- Front cover of a driverless pallet truck, closing the bay with drive and electrics. It is taken off for service and seen by everyone.
- Opening to cover: 780 mm wide, from 198 mm to about 1,070 mm above the floor. Its edge leans back by 2 degrees, and the side panels leave a 1 mm seam, the skirt below 2 mm and the top cover 3 to 4 mm.
- Up to 450 mm above the floor, equipment inside reaches up to 155 mm ahead of this edge, within 310 mm of the middle; further out and higher up it lies further back.
- Light strip, 34 x 470 mm: upright on the centreline, its middle 387 mm above the lower edge and 194 mm ahead of the opening. Three M4 screws at 210 mm pitch, lead 150 mm above the middle.
- Two corner lamps, 86 x 42 mm: 339 mm out, 52 mm up, 141 mm ahead, facing 38 degrees outwards. Two M4 screws each, 50 mm apart, and a central lead.
- Fixing: three plastic blocks bonded inside each side, flush with the opening, 60, 480 and 660 mm above the lower edge, each with an M6 insert that faces back. The upper and lower ones take brackets, screwed to the side panels from outside; the middle ones carry studs that sit in tabs on the body. The cover itself needs no holes for them.
- Tooling budget 10,000 euros; 200 a year.

A deep, rounded shell of this size at 200 a year suits thermoforming: one tool, no mating half. ABS sheet of 5 mm is drawn over it and ends at about 3.4 mm. The sides have 3 degrees of draft so that the shell comes off.

The front is slightly bowed, with a radius of 5 m, and its upright corners start at a radius of 110 mm. Even behind the recessed front shield, 9 mm deep, the inside clears the equipment.

A raised rib, 46 mm wide and 486 mm long, gives the light strip an upright seat although the hood leans. Two notches in the lower corners give the lamps flat seats, which lean back with the hood. After forming, a router trims the rim and the lower edge and cuts seven 4.5 mm screw holes and three 12 mm lead holes.

CAD program (build123d, mm):

```python
"""Hood. From the middle of its lower edge, X runs across, Y up along the opening and Z forward out of it. On the truck, Y leans back by 2 degrees."""

import functools
import math
from build123d import *

def sin(degrees):
    return math.sin(math.radians(degrees))


def cos(degrees):
    return math.cos(math.radians(degrees))


def tan(degrees):
    return math.tan(math.radians(degrees))


SIDES = (1, -1)
CLEAR = {3: 3.4, 4: 4.5, 5: 5.5, 6: 6.6, 8: 9, 10: 11}  # clearance holes, ISO 273 medium
HALF = 390
HOOD_LEAN = 2
SHELL_WALL = 3.4
DRAFT = 3
BOW_R = 5000
FAN_BACK = 85  # the sections fan out about a line this far behind the rim
HOOD_ROWS = [  # height, tilt, reach, corner radius, half width and depth of the shield
    (-30, 0, 263, 110, 182, 9),
    (100, 0, 267, 110, 196, 9),
    (230, 0, 266, 110, 210, 9),
    (360, 0, 259, 108, 222, 9),
    (480, 0, 247, 104, 232, 9),
    (580, 0, 233, 98, 241, 9),
    (640, 6, 222, 92, 248, 9),
    (660, 22, 214, 84, 255, 8),
    (660, 40, 216, 74, 262, 7),
    (660, 58, 223, 62, 268, 6),
    (660, 78, 229, 52, 273, 5),
]
SHIELD_FOOT, SHIELD_CORNER_R, SHIELD_EDGE_R, CREASE_R = (110, 182), 45, 10, 12
RIB = Location((0, 387, 194), (HOOD_LEAN, 0, 0))
RIB_W, RIB_L, RIB_FLANK, RIB_EDGE_R = 46, 486, 22, 9
STRIP_SCREWS, STRIP_LEAD = [(0, -210), (0, 0), (0, 210)], (0, 150)
LAMP_CENTRE, LAMP_ANGLE, LAMP_SEAT = (277, 52, 62), 38, 100
LAMP_H = 42
LAMP_EDGE_R = 6
LAMP_SCREWS = [(-25, 0), (25, 0)]
LEAD_HOLE = 12


def outline(*corners):
    """A sketch through corners (x, y) or (x, y, radius)."""
    with BuildSketch() as shape:
        Polygon(*[corner[:2] for corner in corners], align=None)
        for x, y, radius in (corner for corner in corners if len(corner) == 3):
            fillet(shape.vertices().sort_by_distance((x, y, 0))[0], radius)
    return shape.sketch


def symmetric(*corners):
    """The outline whose right half runs through these corners."""
    return outline(*corners, *[(-x, *rest) for x, *rest in corners[::-1]])


def prism(sketch, start, end, plane=Plane.XY, mode=Mode.ADD):
    extrude(plane.offset(start) * sketch, amount=end - start, dir=plane.z_dir, mode=mode)


def rounds(d, start, end, at=((0, 0),), plane=Plane.XY, mode=Mode.ADD):
    with Locations(*[plane.location * Pos(x, y, (start + end) / 2) for x, y in at]):
        Cylinder(d / 2, abs(end - start), mode=mode)


def holes(d, start, end, at=((0, 0),), plane=Plane.XY):
    rounds(d, start, end, at, plane, Mode.SUBTRACT)


def row_plane(height, tilt):
    return Plane((0, height, -FAN_BACK), x_dir=(1, 0, 0), z_dir=(0, -cos(tilt), sin(tilt)))


def hood_body(inset):
    with BuildPart() as body:
        for height, tilt, reach, corner, *_ in HOOD_ROWS:
            near, far = [(HALF - inset - (v * cos(tilt) - FAN_BACK) * tan(DRAFT), v) for v in (30, 300)]
            with BuildSketch(row_plane(height, tilt)) as section:
                with Locations((0, reach - BOW_R)):
                    Circle(BOW_R - inset)
                add(symmetric(near, far), mode=Mode.INTERSECT)
                fillet(section.vertices().sort_by(Axis.Y)[2:], corner - inset)
        loft()
    return body.part


def shield_recess(inset):
    with BuildPart() as recess:
        for height, tilt, reach, _, half, depth in HOOD_ROWS:
            edge, level = half + inset / cos(45), reach - half**2 / (2 * BOW_R)
            with BuildSketch(row_plane(height, tilt)):
                add(symmetric((edge - 25, level - 25), (edge + 25, level + 25)))
                with Locations((0, reach - BOW_R)):
                    Circle(BOW_R - depth - inset, mode=Mode.SUBTRACT)
        loft()
        foot = Plane((0, *SHIELD_FOOT), z_dir=(0, 1, 1)).offset(-inset)
        split(bisect_by=foot)
        corners = recess.faces().filter_by(foot)[0].edges().sort_by(Axis.X)
        fillet([corners[0], corners[-1]], SHIELD_CORNER_R + inset)
        floor = min(recess.faces().sort_by(SortBy.AREA)[-2:], key=lambda face: face.center().Z)
        fillet(floor.edges().sort_by(Axis.Z)[1:], CREASE_R + inset)
    return recess.part


def hood_rib(inset):
    with BuildPart() as rib:
        for back in (inset, 95):
            grown = back * tan(RIB_FLANK) - inset / cos(RIB_FLANK)
            with BuildSketch(Plane(RIB).offset(-back)):
                RectangleRounded(RIB_W + 2 * grown, RIB_L + 2 * grown, 13 + grown)
        loft()
        fillet(rib.faces().sort_by(Axis.Z)[-1].edges(), RIB_EDGE_R - inset)
    return rib.part


def lamp_place(side):
    x, height, forward = LAMP_CENTRE
    return Location((side * x, height, forward), (0, side * LAMP_ANGLE, 0)) * Pos(0, 0, LAMP_SEAT)


def lamp_notch(side, inset):
    half = LAMP_H / 2 + 2 + inset * tan(25)
    with BuildPart() as notch:
        prism(symmetric((half, -inset, 3 + inset), (half + 20 * tan(40), 20 - inset)), -70, 70, Plane(lamp_place(side) * Plane.YZ.location))
    return notch.part


@functools.cache
def hood_form(inset):
    """The hood as a solid; inset by its wall, it is the forming tool."""
    with BuildPart() as form:
        add(hood_body(inset))
        add(shield_recess(inset), mode=Mode.SUBTRACT)
        fillet(form.edges(Select.NEW), SHIELD_EDGE_R - inset)
        add(hood_rib(inset))
        fillet(form.edges(Select.NEW), CREASE_R / 2 + inset)
        add([lamp_notch(side, inset) for side in SIDES], mode=Mode.SUBTRACT)
        fillet(form.edges(Select.NEW), LAMP_EDGE_R - inset)
    return form.part


with BuildPart() as hood:
    add(hood_form(0))
    add(hood_form(SHELL_WALL), mode=Mode.SUBTRACT)
    split(bisect_by=Plane.XY)
    split(bisect_by=Plane.ZX)
    holes(CLEAR[4], -SHELL_WALL - 1, 1, STRIP_SCREWS, Plane(RIB))
    holes(LEAD_HOLE, -SHELL_WALL - 1, 1, [STRIP_LEAD], Plane(RIB))
    for side in SIDES:
        holes(CLEAR[4], -SHELL_WALL - 1, 1, LAMP_SCREWS, Plane(lamp_place(side)))
        holes(LEAD_HOLE, -SHELL_WALL - 1, 1, plane=Plane(lamp_place(side)))

result = hood.part
```
